The painted wrist casting of a robot arm has a round opening, left from its making, that must be closed for good.

- The opening is Ø28 through a wall 3 mm thick.
- Round it lies a flat seat, Ø38.4, sunk about half a millimetre below the surface.
- The cap is in plain sight and must match the white paint.
- It carries no load beyond a knock or a hand leaning on it. People work beside the arm, so nothing sharp may stand out.
- Nothing needs to be reached through it later.
- Indoor use.
- 800 a year.

With no load and a colour to match, this is a job for white ABS, injection moulded in a small single-cavity tool. It needs no paint.

The crown is Ø38 and 2 mm thick, so it drops into the sunk seat with 0.2 mm all round and hides the opening's edge. Its rim is rounded by 1.2 mm, since it stands slightly proud where hands pass.

A skirt 3 mm deep centres it in the hole and gives the adhesive a wall to hold. It is Ø27.85 at the crown and Ø27.75 at its end, which gives it draft and leaves about 0.1 mm for glue. Its inside is Ø25.45 at the crown and Ø25.75 at its end, so its wall thins from 1.2 to 1 mm. At the crown that is 60% of the 2 mm behind the face, which is about the usual limit. A wall of 1.5 mm there would be 75%, and a faint ring of sink would be likely to show. The gate goes on the crown's underside, inside the skirt, where its mark is never seen. On the skirt's end it would feed the crown through a thinner wall, which freezes first and leaves the face to sink.

The model, in build123d:

```python
"""Wrist cap."""

from build123d import *

BADGE_D = 38
BADGE_HOLE = 28
BADGE_THICK = 2
BADGE_SKIRT = 3


def outline(points, plane=Plane.XZ):
    """A closed outline through points; a third number rounds that corner."""
    with BuildSketch() as sketch:
        with BuildLine():
            Polyline(*[p[:2] for p in points], close=True)
        make_face()
        for x, y, radius in (p for p in points if len(p) > 2):
            fillet(sketch.vertices().sort_by_distance((x, y))[0], radius)
    return plane * sketch.sketch


def section(points):
    """Half section of a round piece, from (diameter, z) pairs."""
    return outline([(p[0] / 2, *p[1:]) for p in points])


def badge_section():
    """Crown and a drafted skirt, which is bonded into the wrist. The skirt's wall is 60% of the crown's at most, against sink."""
    skirt = BADGE_HOLE - 0.15
    return [(0, BADGE_THICK), (BADGE_D - 0.15, BADGE_THICK, 1.2), (BADGE_D, 0), (skirt, 0), (skirt - 0.1, -BADGE_SKIRT), (skirt - 2.1, -BADGE_SKIRT), (skirt - 2.4, 0), (0, 0)]


with BuildPart() as cap:
    revolve(section(badge_section()), Axis.Z)

result = cap.part
```
